- A snake robot's joint needs a standing pinion, tied to the body, that a bevel wheel rolls round. Cables run through it.
- Datum: hinge centre, stations along the body axis.
- Wheel: 38 teeth, module 1.25, 20°, 5.5 mm face, stub teeth, on the hinge axis at 90°. The ratio must be 38:12, apexes at the datum.
- A fork turns round the part at 38°/s: acetal bush, 10 mm bore, stations 30–37, then a 12 mm bore to 69.1.
- Body wall: broached hexagon, 9.00 mm across flats, 69.5–74. It takes torque and thrust.
- Cable liner: PTFE tube, 7 mm outside, full length.
- It goes in from the hinge side.
- Load: 3.9 N m at stall, reversing.
- Teeth are open, thinly greased, dry. Smallest cutter: 1 mm.
- 15 a year.

At the middle of the tooth face the pitch radius is 6.67 mm, so 3.9 N m puts 585 N on one tooth. That asks for a hard flank. Pinion and shaft are one piece of 16MnCr5, turned, with the teeth milled. Only the head is case-hardened, so the thin tube stays tough. The teeth are stubs with round roots for the 1 mm cutter.

Behind the 12 mm hub a 9.96 mm journal runs in the bush. The shoulder stops at 29.7, so it doesn't rub the turning flange at 30. Between stations 38 and 68 the tube is relieved to 8.6 mm, which splits the grinding into two short lands. With the 6.9 mm bore, which grips the liner, its wall is 0.85 mm. Bending there is roughly 585 N × 13 mm, or about 210 MPa.

The hexagon is 9.02 mm, 0.02 tight, and its end stops 0.3 mm inside the wall's rear face. The head is brass-plated, 5 µm.

The model, in build123d:

```python
"""Anchor tube. Case-hardened at its head. Runs in the inner fork's bush; its hexagon is pressed home into the roll bulkhead, which takes the mesh's thrust."""

import math
from build123d import *

BREAK = 0.3  # lead-in chamfers
SLIP = 0.04
TUBE_D = 10
BUSH_L = 6
FLANGE_T = 1
CROTCH = 31
PRESSURE = 20
BEVEL_M, BEVEL_ADDENDUM, BEVEL_SHIFT, BEVEL_BACKLASH = 1.25, 0.8, 0.2, 0.025
PINION_Z, PITCH_Z = 12, 19
TWIST_Z = 2 * PITCH_Z
PLATING = 0.005  # brass on the case-hardened twist wheel and its two pinions, whose flanks are cut so much under size
TWIST_FACE = 5.5
SLEEVE_HUB_D = 12
SLEEVE_HEX = 9
ANCHOR_BORE, ANCHOR_WAIST_D, ANCHOR_TIGHT = 6.9, 8.6, 0.02
ANCHOR_ROOM = 0.3  # between the standing anchor tube's shoulder and the turning bush's flange
WEB = 69.5
MOTOR_FACE = 74
TUBE_END = MOTOR_FACE - 0.3


def polar(r, degrees):
    return r * math.cos(math.radians(degrees)), r * math.sin(math.radians(degrees))


def half_section(points):
    """A turned piece's section, from (radius, z)."""
    with BuildSketch(Plane.XZ) as section:
        Polygon(*points, align=None)
    return section.sketch


def flats(across_flats, d, z):
    """What milling a hexagon takes off a shaft of diameter d."""
    with BuildSketch(Plane.XY.offset(z)) as section:
        Circle(d)
        RegularPolygon(across_flats / 2, 6, major_radius=False, rotation=30, mode=Mode.SUBTRACT)
    return section.sketch


def collar(bore, d, z):
    with BuildSketch(Plane.XY.offset(z)) as section:
        Circle(d / 2)
        Circle(bore / 2, mode=Mode.SUBTRACT)
    return section.sketch


def half_tooth(r, m, teeth, shift, backlash):
    """Half the angle, in degrees, that an involute tooth takes at radius r."""
    pressure, pitch_r = math.radians(PRESSURE), m * teeth / 2
    there = math.acos(min(1, pitch_r * math.cos(pressure) / r))
    at_pitch = (m * (math.pi / 2 + 2 * shift * math.tan(pressure)) - backlash) / (2 * pitch_r)
    return math.degrees(at_pitch + math.tan(pressure) - pressure - math.tan(there) + there)


class Bevel:
    """A straight bevel gear on a right-angle drive: apex at the origin, body toward +Z."""

    def __init__(self, teeth, mate, face, plating=0):
        self.teeth, self.shift = teeth, BEVEL_SHIFT if teeth < mate else -BEVEL_SHIFT
        self.backlash = BEVEL_BACKLASH + 2 * plating
        self.angle = math.atan2(teeth, mate)
        self.distance = BEVEL_M * math.hypot(teeth, mate) / 2
        self.toe = 1 - face / self.distance
        self.addendum = BEVEL_M * (BEVEL_ADDENDUM + self.shift)
        self.working = BEVEL_M * (BEVEL_ADDENDUM - self.shift)
        self.dedendum = self.working + 0.1 + 0.55 * math.cos(self.angle)
        self.first_gap = 90 + (180 / teeth if teeth > mate else 0)  # wheels have a tooth on +Y, pinions a gap
        self.heel_tip, self.toe_tip = self.point(self.addendum), self.point(self.addendum, self.toe)
        self.heel_root, self.toe_root = self.point(-self.dedendum), self.point(-self.dedendum, self.toe)

    def point(self, height, size=1):
        """(radius, z) at a height over the pitch cone; size is 1 at the heel and 0 at the apex."""
        sin, cos = math.sin(self.angle), math.cos(self.angle)
        return size * (self.distance * sin + height * cos), size * (self.distance * cos - height * sin)

    def flank(self):
        """Three points (across, height) of the involute at the heel, from its foot to above the tip."""
        teeth = self.teeth / math.cos(self.angle)
        pitch_r = BEVEL_M * teeth / 2
        foot, top = max(pitch_r - self.working, pitch_r * math.cos(math.radians(PRESSURE))), pitch_r + self.addendum + 0.1
        points = [polar(r, 180 / teeth - half_tooth(r, BEVEL_M, teeth, self.shift, self.backlash)) for r in (foot, (2 * foot + top) / 3, top)]
        return [(across, up - pitch_r) for up, across in points]

    def section(self, size):
        """One gap's section, on +X."""
        r, z = self.point(0, size)
        back = Plane((r, 0, z), x_dir=(0, -1, 0), z_dir=(math.sin(self.angle), 0, math.cos(self.angle)))
        flank = [(size * u, size * v) for u, v in self.flank()]
        (half, foot), (wide, top) = flank[0], flank[2]
        low = min(foot, -size * self.working)
        with BuildSketch(back) as gap:
            with BuildLine():
                for side in (-1, 1):
                    ThreePointArc(*((side * u, v) for u, v in flank))
                    if foot - low > 0.01:
                        Line((side * half, low), (side * half, foot))
                    else:
                        low = foot
                ThreePointArc((-half, low), (0, -size * self.dedendum), (half, low))
                Polyline((-wide, top), (-wide, top + size), (wide, top + size), (wide, top))
            make_face()
        return gap.sketch

    def gap(self):
        with BuildPart() as gap:
            loft([self.section(self.toe - 1.1 / self.distance), self.section(1.16)], ruled=True)
        return gap.part

    def pinion_head(self, mouth_d, hub_d):
        """A pinion's blank: flat toe, face cone and back cone down to the hub."""
        (tip_r, tip_z), front = self.heel_tip, round(self.toe_root[1], 1)
        back = tip_z + (tip_r - hub_d / 2) * math.tan(self.angle)
        return [(mouth_d / 2, front), (front * tip_r / tip_z, front), (tip_r, tip_z), (hub_d / 2, back)]

    def wheel_face(self, floor, front, d):
        """A wheel's blank: the trench's outer wall, flat toe, and the face cone out to its diameter."""
        slope, dish = self.toe_tip[1] / self.toe_tip[0], round(self.toe_root[0], 1)
        return [(dish, floor), (dish, front), (front / slope, front), (d / 2, d / 2 * slope)]


SLEEVE_BEVEL = Bevel(PINION_Z, TWIST_Z, TWIST_FACE, PLATING)
SLEEVE_TOE = round(SLEEVE_BEVEL.toe_root[1], 1)
ANCHOR_D = TUBE_D - SLIP


def shaft_end(shoulder, d, end):
    return [(d / 2, shoulder), (d / 2, end - 2 * BREAK), (d / 2 - 2 * BREAK, end)]


def pinion(bevel, section):
    """A bevel pinion; the harness runs through it."""
    gap = bevel.gap()
    with BuildPart() as gear:
        revolve(half_section(section), Axis.Z)
        with PolarLocations(0, bevel.teeth, bevel.first_gap):
            add(gap, mode=Mode.SUBTRACT)
    return gear.part


ANCHOR_SHOULDER = CROTCH - FLANGE_T - ANCHOR_ROOM
ANCHOR_OUTSIDE = SLEEVE_BEVEL.pinion_head(ANCHOR_BORE + 2 * BREAK, SLEEVE_HUB_D) + [(SLEEVE_HUB_D / 2, ANCHOR_SHOULDER)] + shaft_end(ANCHOR_SHOULDER, ANCHOR_D, TUBE_END)
ANCHOR_INSIDE = [(ANCHOR_BORE / 2 + BREAK, TUBE_END), (ANCHOR_BORE / 2, TUBE_END - BREAK), (ANCHOR_BORE / 2, SLEEVE_TOE + BREAK)]
ANCHOR_WAIST = CROTCH + BUSH_L + 1, WEB - 1.5

with BuildPart() as tube:
    add(pinion(SLEEVE_BEVEL, ANCHOR_OUTSIDE + ANCHOR_INSIDE))
    extrude(collar(ANCHOR_WAIST_D, TUBE_D, ANCHOR_WAIST[0]), ANCHOR_WAIST[1] - ANCHOR_WAIST[0], mode=Mode.SUBTRACT)
    extrude(flats(SLEEVE_HEX + ANCHOR_TIGHT, TUBE_D, WEB), TUBE_END - WEB, mode=Mode.SUBTRACT)

result = tube.part
```
